Design a guard for the optic of a downward-hanging safety scanner on a low vehicle. It must meet debris or a floor edge before the optic does, at up to 1.7 m/s.

The scanner's axis is the origin, and z = 0 is the face that the guard mounts against. The scanning plane lies at z = +4 and covers 275 degrees; the blind sector is centred on +x. The round head narrows downward: 82 across at z = -5, and 76 at its lowest point, z = -22. It can tilt by 1 degree.

The mounting face has two M12 threads at x = 130 and x = 170, on y = 0. Nothing may hang lower than z = -30, screw heads included. The guard comes off from below each time the scanner is levelled. Three per vehicle, 36 a year.

The head needs protection all round, but anything standing in the plane would blind it. The guard is therefore a closed ring below the plane, hung from one foot on the blind side.

The ring is 140 across with a bore of 100. That leaves 9 beside the head at z = -5, enough for the tilt, and a 20 mm wall to take knocks. Its underside is at z = -25, 3 below the optic.

One plate of 25 mm S355 makes ring and foot together, with no weld to crack. It is plasma-cut, and the two screw holes are drilled: 13.5 is too small for plasma in 25 mm plate. The ring's upper face is then milled down by 5 within a radius of 85, so that it lies 9 below the scanning plane. Milling to 75 would clear the ring, but not the foot's two shoulders: between radii of 75 and 83 they reach out of the blind sector, up to 54 degrees from +x where the sector ends at 42.5, and would lie only 4 below the plane there. The foot keeps its full thickness where it is clamped.

The two M12 screws sit in 27 mm countersinks from below, so nothing catches on the floor and the guard comes off with one key. Tumbling breaks the edges before painting.

The part in CadQuery (millimetres):

```python
"""Scanner guard. It hangs by its foot, which lies in the scanner's blind sector; the ring and the foot's shoulders are faced down, clear of the beam."""

from math import acos, atan2, cos, degrees, hypot, radians, sin
import cadquery as cq


def polar(radius, angle, about=(0, 0)):
    return about[0] + radius * cos(radians(angle)), about[1] + radius * sin(radians(angle))


CLEAR = {3: 3.4, 4: 4.5, 6: 6.6, 8: 9, 10: 11, 12: 13.5, 16: 17.5}  # ISO 273 medium
SUNK = {6: 13.5, 8: 18, 12: 27}  # countersinks for ISO 10642
GUARD_T, GUARD_R, GUARD_BORE, GUARD_RELIEF, GUARD_FOOT_R = 25, 70, 100, 5, 25  # a steel ring round each head, 3 lower than the optic
GUARD_RELIEF_R = 85  # the foot's outline enters the blind sector at 83
GUARD_SCREWS = [(130, 0), (170, 0)]


def belt(*circles):
    """The outline of a taut belt round circles (x, y, r), given anticlockwise."""
    pairs = list(zip(circles, circles[1:] + circles[:1]))
    normals = [degrees(atan2(b[1] - a[1], b[0] - a[0]) - acos((a[2] - b[2]) / hypot(b[0] - a[0], b[1] - a[1]))) for a, b in pairs]
    outline = cq.Workplane("XY").moveTo(*polar(circles[0][2], normals[-1], circles[0]))
    for k, (a, b) in enumerate(pairs):
        turn = (normals[k] - normals[k - 1]) % 360
        outline = outline.threePointArc(
            polar(a[2], normals[k - 1] + turn / 2, a), polar(a[2], normals[k], a)
        ).lineTo(*polar(b[2], normals[k], b))
    return outline.close()


guard = (
    belt((0, 0, GUARD_R), (*GUARD_SCREWS[1], GUARD_FOOT_R))
    .extrude(-GUARD_T)
    .faces("<Z")
    .workplane(origin=(0, 0, 0))
    .hole(GUARD_BORE)
    .pushPoints(GUARD_SCREWS)
    .cskHole(CLEAR[12], SUNK[12], 90)
    .cut(cq.Workplane("XY").circle(GUARD_RELIEF_R).extrude(-GUARD_RELIEF))
)

result = guard
```
